Design the part that carries one hand grip of a stair climber. It starts inside the open end of a level 25 mm square handlebar tube, whose bore is 22.6 mm and whose end lies 92 mm from the machine's middle. A bought control pod and grip, together 158 mm long, slide onto a straight 22 mm round bar. That bar should sweep 40 to 50 degrees back toward the attendant, in the handlebar's plane, and end within 250 mm of the middle. The attendant may lift or press with 500 N at the middle of the rubber grip. There are two to a machine, so 600 a year.

Pod and grip settle the diameter, and the same 22 mm slides into the handlebar with 0.6 mm of play. So one bent tube serves from end to end, with no joint at the corner. It reaches 40 mm into the handlebar, which holds it in line for welding.

S235 tube with a 2 mm wall has a section modulus of 577 mm³. Pressing with 500 N, about 102 mm out from the handlebar's end and 81 mm behind it, gives 51 N m of bending and 41 of twist. That is 88 and 35 MPa, or about 108 combined.

A single bend of 44 degrees turns the grip toward the attendant. Its centre-line radius is 35 mm, tight enough to start 4 mm outside the handlebar and keep the width down. About 162 mm of straight tube follows, enough for pod and grip, and the tip lies some 237 mm from the middle. Left and right are the same piece, turned over.

The part in OpenSCAD (millimetres):

```openscad
// Grip tube. Grips and pods fit 22 mm handlebar tube.
//
// x runs outward from the tube's inner end, which lies 52 mm from the machine's middle; y points back to the attendant.

$fn = 192;
eps = 0.01;

GRIP_TUBE_D = 22;
GRIP_TUBE_WALL = 2;
GRIP_ROOT = 52;
GRIP_CORNER = 110;
GRIP_BEND = 35;
GRIP_SWEEP = 44;
GRIP_REACH = 176;

elbow = GRIP_CORNER - GRIP_ROOT;
tangent = GRIP_BEND * tan(GRIP_SWEEP / 2);  // from the elbow to either end of the bend

// A round bar along the tube's centreline, longer by "over" at both ends.
module bar(r, over = 0) {
    translate([-over, 0, 0])
        rotate([0, 90, 0])
            cylinder(r = r, h = elbow - tangent + over + eps);

    translate([elbow - tangent, GRIP_BEND, 0])
        rotate([0, 0, -90])
            rotate_extrude(angle = GRIP_SWEEP)
                translate([GRIP_BEND, 0])
                    circle(r = r);

    translate([elbow, 0, 0])
        rotate([0, 0, GRIP_SWEEP])
            translate([tangent - eps, 0, 0])
                rotate([0, 90, 0])
                    cylinder(r = r, h = GRIP_REACH - tangent + over + eps);
}

difference() {
    bar(GRIP_TUBE_D / 2);
    bar(GRIP_TUBE_D / 2 - GRIP_TUBE_WALL, over = 1);
}
```
